Please design the ledge inside our grab's round body on which the power unit's deck is bolted. It also forms the rim of the oil tank below. We need 30 a year.

Datum: the body's axis, angles from the deck's x axis.

- Body: rolled plate, 910 mm inside diameter, not truly round.
- Deck: fourteen 11 mm holes at radius 402, the first at 12.86°, evenly spaced.
- Two 10 mm guide pins, 45 mm long, at radius 402, at 51.43° and 205.71°.
- Flat gasket between diameters 748 and 766.
- Parts hanging under the deck pass through within a 710 mm circle.

The unit weighs 340 kg and sees 3 g, so 10 kN down. Tank air at 0.35 bar lifts the deck with 16 kN. Oil must not creep out past the bolts.

A flat ring, laser cut from 25 mm S355, can be welded straight into the body.

Its bore is 740 mm. That clears the 710 mm circle and leaves 4 mm of land inside the gasket.

A ring cut to the full 910 mm would jam in an out-of-round shell. I leave 1.5 mm of gap all round and add six nibs, 20 mm wide, that reach to within 0.15 mm of the nominal wall. They centre the ring and are ground to suit.

The bolt holes are blind, so no oil can climb the threads: M10, threaded 15 mm deep and drilled 19 mm, with 6 mm of steel left below. The lift of 16 kN is only 1.15 kN per bolt.

The guide-pin holes are 16 mm deep, which leaves 29 mm of pin standing up to catch the deck. All holes are made after welding, because the weld pulls the ring.

The part in build123d (millimetres):

```python
"""Deck ring."""

from math import cos, radians, sin
from build123d import *

TINES = 7
PITCH = 360 / TINES
SEAM = 0.15  # fit-up gap of a weld
RING_GAP, RING_NIBS, NIB_W = 1.5, 6, 20
SHELL_R = 470
SHELL_T = 15
DECK_RING_R, DECK_RING_T = 370, 25
TANK_SCREWS, TANK_SCREW_R, TANK_THREAD_DEPTH, TANK_DRILL_DEPTH = 14, 402, 15, 19
GUIDE_PIN = (10, 45)
GUIDE_DEPTH = 16
GUIDE_BAYS = (1, 4)


def polar(centre, radius, angle):
    return centre[0] + radius * cos(radians(angle)), centre[1] + radius * sin(radians(angle))


def annulus(bore, outside):
    with BuildSketch() as ring:
        Circle(outside / 2)
        Circle(bore / 2, mode=Mode.SUBTRACT)
    return ring.sketch


def bolt_circle(radius, count, start=0.0):
    return [polar((0, 0), radius, start + i * 360 / count) for i in range(count)]


TANK_HOLES = bolt_circle(TANK_SCREW_R, TANK_SCREWS, PITCH / 4)
GUIDE_HOLES = [polar((0, 0), TANK_SCREW_R, k * PITCH) for k in GUIDE_BAYS]

with BuildPart() as ring:
    with BuildSketch():
        add(annulus(2 * DECK_RING_R, 2 * (SHELL_R - SHELL_T - RING_GAP)))
        with PolarLocations(SHELL_R - SHELL_T - SEAM, RING_NIBS):
            Rectangle(NIB_W, NIB_W, align=(Align.MAX, Align.CENTER))
    extrude(amount=DECK_RING_T)
    with Locations(*[(*hole, DECK_RING_T) for hole in TANK_HOLES]):
        Hole(10 / 2, TANK_THREAD_DEPTH)  # M10
        Hole(8.5 / 2, TANK_DRILL_DEPTH)
    with Locations(*[(*hole, DECK_RING_T) for hole in GUIDE_HOLES]):
        Hole(GUIDE_PIN[0] / 2, GUIDE_DEPTH)

result = ring.part
```
